A wire feeder and its spool need a stand behind the robot's box. Datum: the stand's middle on the floor plate; x rearward, y across the cart, in mm.

The floor plate has M8 threads at (±50, ±321). Feeder and spool sit on one level, 200 above it. The feeder, 13 kg, is held by M6 at x = -19 and 79, y = -218 and 143. The spool's post, 18 kg with wire, is held by M6 at x = 16 and 76, y = 173 and 263; the spool itself hangs out at y = 350.

Two M10 bolts in the floor plate at (40, ±220), under the stand, hold the robot to its cart. A fitter must reach them with a spanner from either side without taking the stand off. 80 a year; indoor, dusty.

One sheet bent into a bridge does the job with no welds: two feet, two legs and a top. I use S235, 180 mm wide and 6 thick.

The thickness is a matter of sag. With all 31 kg in the middle of the 580 mm span and the ends taken as free, the top sinks 1.8 mm. At 3 mm it would sink eight times as much, and the wire's path with it. Six millimetres also takes the M6 threads, so no nuts are needed below.

The legs stand outside the two floor bolts. Each has a hand hole 120 mm high and 110 wide, with 20 mm corners, which leaves 35 mm of steel on either side. The feet turn outward by 44 mm, so their M8 screws are driven from above.

The bends have an 8 mm inside radius. Fixing holes are drilled after bending, so that bending errors don't shift them. Cut edges are broken 0.3 mm.

CAD program (CadQuery, mm):

```python
"""Feeder shelf. It stands on the brief's datum, but its x runs across the cart, as the brief's y, and its y runs forward, against the brief's x."""

import cadquery as cq

CUT_EDGE = 0.3  # the cart's cut edges are broken where a hand meets them
SKID_Z = 460
SHELF_X, SHELF_Y, SHELF_Z, SHELF_T, SHELF_R, SHELF_FOOT = (350, 530), 290, 660, 6, 8, 44
HAND_HOLE, HAND_HOLE_R = (120, 110), 20  # high and wide, in each leg of the shelf, for the bolts under it
FEEDER_X, FEEDER_Y = (380, 530), (-205, 130)  # from and to, on the cart
FEED_BAY = (30, 155)
STAND_X = 486
STAND_Y = 218
LUG = 13
CLEAR = {3: 3.4, 4: 4.5, 5: 5.5, 6: 6.6, 8: 9, 10: 11, 12: 13, 16: 17.5}

SHELF_SPOTS = [(x, s * (SHELF_Y + SHELF_FOOT - 13)) for x in (SHELF_X[0] + 40, SHELF_X[1] - 40) for s in (-1, 1)]
FEEDER_SPOTS = [(x, y) for x in (FEEDER_X[0] + FEED_BAY[0] + 11, FEEDER_X[1] - 11) for y in (FEEDER_Y[0] - LUG, FEEDER_Y[1] + LUG)]
SPOOL_SPOTS = [(STAND_X + x, STAND_Y + y) for x in (-30, 30) for y in (-45, 45)]

height = SHELF_Z - SKID_Z
outer_r = SHELF_R + SHELF_T
mid = sum(SHELF_X) / 2


def across_cart(spots):
    """Its x runs across the cart."""
    return [(y, mid - x) for x, y in spots]


def long_edge(edge):
    """Not one that runs through the sheet's thickness."""
    return edge.Length() > SHELF_T + 0.01


# The section of the bent sheet, one half of it
shelf = (
    cq.Workplane("XZ")
    .moveTo(0, height)
    .lineTo(SHELF_Y - outer_r, height)
    .tangentArcPoint((outer_r, -outer_r))
    .lineTo(SHELF_Y, SHELF_T + SHELF_R)
    .tangentArcPoint((SHELF_R, -SHELF_R))
    .lineTo(SHELF_Y + SHELF_FOOT, SHELF_T)
    .lineTo(SHELF_Y + SHELF_FOOT, 0)
    .lineTo(SHELF_Y - SHELF_T + outer_r, 0)
    .tangentArcPoint((-outer_r, outer_r))
    .lineTo(SHELF_Y - SHELF_T, height - SHELF_T - SHELF_R)
    .tangentArcPoint((-SHELF_R, SHELF_R))
    .lineTo(0, height - SHELF_T)
    .close()
    .extrude((SHELF_X[1] - SHELF_X[0]) / 2, both=True)
    .mirror("YZ", union=True)
)
shelf = shelf.faces("<X or >X or <Y or >Y").edges().filter(long_edge).chamfer(CUT_EDGE)

# In the middle of each leg
hand_hole = (
    cq.Workplane("XY", origin=(0, 0, height / 2))
    .box(2 * (SHELF_Y + 1), HAND_HOLE[1], HAND_HOLE[0])
    .edges("|X")
    .fillet(HAND_HOLE_R)
)
hole_rims = cq.selectors.BoxSelector(
    (-SHELF_Y - 1, -HAND_HOLE[1] / 2 - 1, (height - HAND_HOLE[0]) / 2 - 1),
    (SHELF_Y + 1, HAND_HOLE[1] / 2 + 1, (height + HAND_HOLE[0]) / 2 + 1),
)
shelf = shelf.cut(hand_hole).edges(hole_rims).filter(long_edge).chamfer(CUT_EDGE)

# Clearance holes for M8 in the feet, and M6 threads through the top
feet_holes = (
    cq.Workplane("XY")
    .pushPoints(across_cart(SHELF_SPOTS))
    .circle(CLEAR[8] / 2)
    .extrude(SHELF_T)
)
top_holes = (
    cq.Workplane("XY", origin=(0, 0, height))
    .pushPoints(across_cart(FEEDER_SPOTS + SPOOL_SPOTS))
    .circle(6 / 2)
    .extrude(-SHELF_T)
)

result = shelf.cut(feet_holes).cut(top_holes)
```
